This part closes the rear of a small servo motor, holds the rear bearing and carries the encoder. Sizes are in mm from the housing's rear face, z toward the encoder.

- Housing: 60 square with 10 x 10 corner channels that stay open, bore 54, M3 threads at (±27, ±16).
- Bearing 6001 (28 x 8), front face at z = -4.2. A steel ring with three M2.5 threads on a 33 circle (90, 210, 330°) clamps it from the front.
- Encoder carrier: seat at z = 9, pilot 23.9, three M2 screws on a 33 circle (30, 150, 270°).
- Shield: on the same seat, 51.4 across, M2 screws at (±23.3, 0).
- Plastic cover: bore 53, seat at z = 5, M2.5 screws at (±16, ±25.7).
- Bearing load: 77 N across, 135 N rearward, 15 N forward.
- Both outer joints must resist a hose.
- 100,000 a year.

Two sealed joints, a bearing seat and sixteen screw places on one plate suit a die-casting in A380 at 100,000 a year. The faces that fit something are turned.

The plate is 5 thick, with a 4 mm spigot on each side. Each spigot has a groove whose floor lies 1.2 from the mating bore, so an O-ring of 1.5 cord is squeezed by a fifth.

The bearing seat is 7.8 deep, so the 8 mm ring stands 0.2 proud and the steel ring clamps it, not the casting. The shoulder behind it, from 24 to 28 across, takes 135 N on 163 mm², under 1 MPa. The 24 bore runs on through the deck and centres the encoder carrier.

A trough between bearing boss and spigot leaves a deck 3.5 thick. The M2 threads need 6, and 6.8 with the drill's run-out, so a lug of 5.6 stands behind each one. The M3 and M2.5 body and retainer screws pass through clear holes, and the cover's threads go right through the plate.

CAD program (CadQuery, mm):

```python
"""Rear bracket."""

import math
import cadquery as cq

FRAME = 60
LEAD, PLAY, MOULDED_PLAY = 0.4, 0.03, 0.2  # lead-in chamfer; a spigot's clearance in a bored and in a moulded seat
PITCH = {2: 0.4, 2.5: 0.45, 3: 0.5, 4: 0.7, 5: 0.8}
CLEARANCE = {2: 2.4, 2.5: 2.9, 3: 3.4}
STOCK, CAST_DRAFT, CORE_DRAFT, CAST_R = 0.4, 1.5, 3, 0.8
GROOVE_W = 2
GROOVE_DEPTH = 1.2
GROOVE_IN = 1
SPIGOT_L = 4
FLAT_W = 40
RIB_R = 3
CHANNEL_R = 4.5
BODY_SCREW = 3
BODY_SCREW_AT = (27, 16)
REAR_BEARING = (12, 28, 8)  # 6001
TROUGH_D = 48
BRACKET_T = 5
DECK, DECK_T, DECK_THREAD_L, CENTRE_BORE = BRACKET_T + SPIGOT_L, 3.5, 6, 24  # the encoder's floor
REAR_BOSS_D, LUG_D, LUG_CIRCLE = 33, 5.6, 33
RING_PROUD = 0.2  # the outer ring stands out of its seat, so that the retainer clamps it
REAR_SEAT_FLOOR = REAR_BEARING[2] - SPIGOT_L - RING_PROUD
RETAINER_SCREW = 2.5
STATOR_D = 54
SMALL_SCREW = 2
SHIELD_SCREW_R = 23.3
COVER_BORE = 53
COVER_SCREW = 2.5
COVER_SCREW_AT = (16, 25.7)


def lean(height, angle):
    return height * math.tan(math.radians(angle))


def polar(r, angle):
    return r * math.cos(math.radians(angle)), r * math.sin(math.radians(angle))


def fourfold(x, y):
    return [(x, y), (-x, y), (-x, -y), (x, -y)]


BODY_SCREWS = fourfold(*BODY_SCREW_AT)
COVER_SCREWS = fourfold(*COVER_SCREW_AT)
RETAINER_SCREWS = [polar(LUG_CIRCLE / 2, a) for a in (90, 210, 330)]
POST_ANGLES = (30, 150, 270)
BOARD_SCREWS = [polar(LUG_CIRCLE / 2, a) for a in POST_ANGLES]
SHIELD_SCREWS = [(SHIELD_SCREW_R, 0), (-SHIELD_SCREW_R, 0)]


def shape(corners):
    """A sketch through corners (x, y), or (x, y, radius) where they are rounded."""
    points = [c[:2] for c in corners]
    sketch = cq.Sketch().polygon(points + points[:1])
    for c in corners:
        if len(c) == 3:
            sketch = sketch.vertices(cq.selectors.NearestToPointSelector((c[0], c[1], 0))).fillet(c[2]).reset()
    return sketch


def turned(*corners):
    """A round piece from half its section, as (radius, z)."""
    return cq.Workplane("XZ").placeSketch(shape(corners)).revolve(360, (0, 0, 0), (0, 1, 0))


def drilled_depth(d, thread):
    return thread + 2 * PITCH[d]


def spigot(d, root, way, play=PLAY):
    """A spigot from its root to its end, with the O-ring's groove and a lead-in, as (radius, z)."""
    r, floor = (d - play) / 2, d / 2 - GROOVE_DEPTH
    steps = [(r, 0), (r, GROOVE_IN), (floor, GROOVE_IN), (floor, GROOVE_IN + GROOVE_W), (r, GROOVE_IN + GROOVE_W), (r, SPIGOT_L - LEAD), (r - LEAD, SPIGOT_L)]
    return [(radius, root + way * z) for radius, z in steps]


def frame_corners(inset=0):
    """The plate's outline: a square with an open channel at each corner."""
    side, flat, rib, channel = FRAME / 2 - inset, FLAT_W / 2 - inset, RIB_R - inset, CHANNEL_R + inset
    half = [(flat, -side, rib), (flat, -flat, channel), (side, -flat, rib),
            (side, flat, rib), (flat, flat, channel), (flat, side, rib)]
    return half + [(-x, -y, r) for x, y, r in half]


def bracket_casting():
    """As it leaves the die, with stock on the faces that are turned."""
    front, back, nose, deck, floor = -STOCK, BRACKET_T + STOCK, -SPIGOT_L - STOCK, DECK + STOCK, DECK - DECK_T
    ring, pilot, boss, trough = STATOR_D / 2 + STOCK, COVER_BORE / 2 + STOCK, REAR_BOSS_D / 2, TROUGH_D / 2
    seat, seat_floor, centre, depth = REAR_BEARING[1] / 2 - STOCK, REAR_SEAT_FLOOR - STOCK, CENTRE_BORE / 2 - STOCK, DECK - DECK_T + SPIGOT_L + STOCK
    plate = (
        cq.Workplane("XY", origin=(0, 0, front))
        .placeSketch(
            shape(frame_corners()),
            shape(frame_corners(lean(back - front, CAST_DRAFT))).moved(cq.Location((0, 0, back - front))),
        )
        .loft(ruled=True)
    )
    body = plate.union(
        turned((0, nose), (ring, nose), (ring + lean(SPIGOT_L, CORE_DRAFT), front, CAST_R), (ring + 2, front), (ring + 2, back),
               (pilot + lean(SPIGOT_L, CORE_DRAFT), back, CAST_R), (pilot, deck), (0, deck))
    )
    # the trough between bearing boss and spigot, with a lug behind each screw
    body = body.cut(
        turned((trough, nose), (trough - lean(depth, CORE_DRAFT), floor, CAST_R), (boss + lean(depth, CORE_DRAFT), floor, CAST_R), (boss, nose))
    )
    lug = cq.Solid.makeCone(LUG_D / 2, LUG_D / 2 + lean(depth + 1, CAST_DRAFT), depth + 1)
    lugs = (
        cq.Workplane("XY", origin=(0, 0, nose))
        .pushPoints(RETAINER_SCREWS + BOARD_SCREWS + SHIELD_SCREWS)
        .eachpoint(lambda loc: lug.moved(loc), True)
    )
    return body.union(lugs).cut(
        turned((0, nose), (seat, nose), (seat - lean(seat_floor - nose, CORE_DRAFT), seat_floor, CAST_R), (centre, seat_floor),
               (centre - lean(deck - seat_floor, CORE_DRAFT), deck), (0, deck))
    )


def bracket_bore():
    """Bearing seat and the encoder carrier's seat, from the front."""
    seat, centre, shoulder = REAR_BEARING[1] / 2, CENTRE_BORE / 2, REAR_SEAT_FLOOR
    return [(seat + LEAD, -SPIGOT_L), (seat, LEAD - SPIGOT_L), (seat, shoulder), (centre, shoulder), (centre, DECK - LEAD), (centre + LEAD, DECK)]


rim, deck = FRAME * 0.7, cq.Workplane("XY", origin=(0, 0, DECK))
inner = bracket_bore()
machined = bracket_casting().intersect(
    turned((rim, 0), *spigot(STATOR_D, 0, -1), *inner, *spigot(COVER_BORE, BRACKET_T, 1, MOULDED_PLAY)[::-1], (rim, BRACKET_T))
)

result = (
    machined.copyWorkplane(deck)
    .pushPoints(BODY_SCREWS).hole(CLEARANCE[BODY_SCREW])
    .pushPoints(RETAINER_SCREWS).hole(CLEARANCE[RETAINER_SCREW])
    .pushPoints(COVER_SCREWS).hole(COVER_SCREW)
    # blind tapped holes
    .pushPoints(BOARD_SCREWS + SHIELD_SCREWS).hole(SMALL_SCREW, DECK_THREAD_L)
    .pushPoints(BOARD_SCREWS + SHIELD_SCREWS).hole(SMALL_SCREW - PITCH[SMALL_SCREW], drilled_depth(SMALL_SCREW, DECK_THREAD_L))
)
```
